When a tractor's fifth wheel is empty and lowered, the two steel horns at its rear come down on a frame cross member, and this part keeps steel off steel. The member is a 120 mm box with 16 mm corner radii. Measured from the vehicle's centreline, each horn covers 190 to 330 mm; its tip slides between 23 mm behind and 6 mm ahead of the member's middle. At rest it presses with less than 0.1 kN, but it knocks at every lowering. Rain, grit and grease are normal, and 60 parts are needed a year.

A knock and a short slide, often without fresh grease, call for a tough plastic that runs dry on steel. Acetal plate is planed to 12.7 mm, cut to outline and drilled; at 60 a year a mould would not pay.

The pad is 88 mm wide, which is the flat between the box's rounded corners, so it lies fully supported. That covers the tip's whole slide with about 20 mm to spare.

Its length is 280 mm, centred 265 mm from the vehicle's middle. Two holes stand 122 mm from the pad's centre, at least 47 mm outside the horn's track, so the horn never meets a screw head. They are 13 mm wide, for 12 mm steel sleeves. The sleeves carry the screws' preload, under which bare acetal would creep and let them loosen. Their shanks are 12.7 mm long too, and plate is sold some tenths over its nominal thickness; hence the planing, to between 12.5 and 12.7 mm. In a thicker pad the flanges would press on the plastic first.

The part in CadQuery (millimetres):

```python
"""Horn pad. The origin is the middle of its underside; X runs across the vehicle, Z up."""

import cadquery as cq

T13 = 12.7
SIDES = (1, -1)  # left, right
HORN_PAD = (280, 88)
PAD_SPOTS = [(s * (HORN_PAD[0] / 2 - 18), 0) for s in SIDES]
PAD_SLEEVE = (12, 20, 2)  # flanged steel sleeves take the screws' preload off the plastic: shank, flange, its thickness

# its screws stand beside the horn's track
result = (
    cq.Workplane("XY")
    .box(*HORN_PAD, T13, centered=(True, True, False))
    .edges("|Z")
    .fillet(10)
    .faces(">Z")
    .workplane(origin=(0, 0, T13))
    .pushPoints(PAD_SPOTS)
    .hole(PAD_SLEEVE[0] + 1)
)
```
